Background: a lift carriage runs on wheels whose axles stick out on one side only. Each axle is pushed through a bored boss in the carriage's side plate and needs holding from the far end.

Requirements, measured from the side plate's outer face:
- The boss is flush with that face. Its bore is 35 mm, chamfered by 0.5, and its outside is 48 mm. It is welded to the plate from the inside, so no weld stands on this face.
- The axle, 35 mm, ends 0.5 mm below the face and has an M8 thread, 22 deep, in its end.
- Tightening must pull the axle outward until its head clamps the wheels' bearing rings against the boss.
- The wheel load, 13 kN, goes from axle to boss and not through this part.
- Nothing should stand more than 12 mm proud.
- 80 a year.

A disc over the boss, drawn down by one screw, does what is asked. It must rest on the boss and never on the axle, and the 0.5 mm gap at the axle's end ensures that: the screw keeps pulling until the bearing rings are tight.

The disc is 45 mm in diameter. It bears on a ring 4.5 mm wide outside the chamfered bore and stops 1.5 mm short of the boss's edge, so it rests on the boss alone, even if the plate round it stands a little proud.

I turn it from S355 bar, 8 mm thick. A 90° countersink, 18 mm wide, takes an M8 flat-head screw, which leaves the outside flush and only 8 mm proud. The sink is 4.5 mm deep, so 3.5 mm of full thickness stays under it. An M8 x 25 screw then reaches 16.5 mm into the axle, about two diameters.

CAD program (build123d, mm):

```python
"""Axle cap."""

from build123d import *

ON = (Align.CENTER, Align.CENTER, Align.MIN)
CLEAR = {3: 3.4, 4: 4.5, 5: 5.5, 6: 6.6, 8: 9, 10: 11, 12: 13.5}
AXLE_CAP_D = 45
AXLE_CAP_T = 8
AXLE_SCREW = 8
AXLE_SINK = 18

with BuildPart() as cap:
    Cylinder(AXLE_CAP_D / 2, AXLE_CAP_T, align=ON)
    with Locations((0, 0, AXLE_CAP_T)):
        CounterSinkHole(CLEAR[AXLE_SCREW] / 2, AXLE_SINK / 2, counter_sink_angle=90)

result = cap.part
```
